When someone pulls on the locked door of a wooden model safe, its swinging bolt tends to tip forward, and a fixed part in front of it has to take about 11 N. The part lies 0.5 to 4.5 mm behind the door; from the dial's axis, level and towards the bolt, it meets two horizontal plates whose facing sides are 23 mm above and below, each with a 5.9 x 4 mm slot centred at 30 mm, and at 50 mm the bolt's shaft turns, 10.8 mm across its corners. A disc of 33 mm radius turns about the dial's axis, its front face 4 mm behind the door, and the safe's frame begins at 64 mm; 20,000 are needed a year, for assembly without glue.

Only 4 mm of depth is free, which is one thickness of the birch plywood used around it, so this is a flat laser-cut plate.

The disc reaches 0.5 mm into the same layer. I cut the plate's inner side to an arc of 34 mm radius about the dial's axis, which leaves 1 mm all round. That takes away any place for a second pair of tabs, so one 6 mm tab above and one below hold the plate, gripping in 5.9 mm slots.

The shaft passes through an 11.3 mm hole, about 0.25 mm clear of its corners. Between hole and arc 10 mm of wood remains at the narrowest. The plate runs on past the shaft to 58 mm, so the bolt lever has a face to lean on at both sides of its shaft. That still leaves 6 mm to the frame.

CAD program (CadQuery, mm):

```python
"""Thrust plate. Keeps the bolt behind the front frame, and passes beside the drive disc when the lock is put on the door."""

import cadquery as cq

T = 4  # birch plywood, sanded and sorted to 3.8 to 4; joints grip on cut sizes, never on the thickness
LEAD_IN = 0.5
CROSS_BORE = 11.3
SHAFT_X = 50
DRIVE_R = 33
PACK_Z = 23
PACK_TAB = 6
PLATE_TABS = (-33, 30)  # from the dial's axis; this plate has tabs only at the second place
PLATE_FOOT, PLATE_END, PLATE_LOW, PLATE_HIGH = 40.5, 58, -14, 20


def pairs(xs, y):
    return [(x, side * y) for x in xs for side in (-1, 1)]


def fixed_plate(tab_places):
    """Stands between the cross plates, threaded on the lever's shaft."""
    left = tab_places[0] - PACK_TAB
    tabs = cq.Workplane("XY").pushPoints(pairs(tab_places, PACK_Z + T / 2)).rect(PACK_TAB, T).extrude(T)
    return (
        cq.Workplane("XY")
        .polyline([
            (left, -PACK_Z),
            (PLATE_FOOT, -PACK_Z),
            (PLATE_FOOT, PLATE_LOW),
            (PLATE_END, PLATE_LOW),
            (PLATE_END, PLATE_HIGH),
            (SHAFT_X, PACK_Z),
            (left, PACK_Z),
        ])
        .close()
        .moveTo(SHAFT_X, 0)
        .circle(CROSS_BORE / 2)
        .extrude(T)
        .union(tabs)
        .edges("|Z and (>Y or <Y)")
        .fillet(LEAD_IN)
    )


result = fixed_plate(PLATE_TABS[1:]).cut(cq.Workplane("XY").circle(DRIVE_R + 1).extrude(T))
```
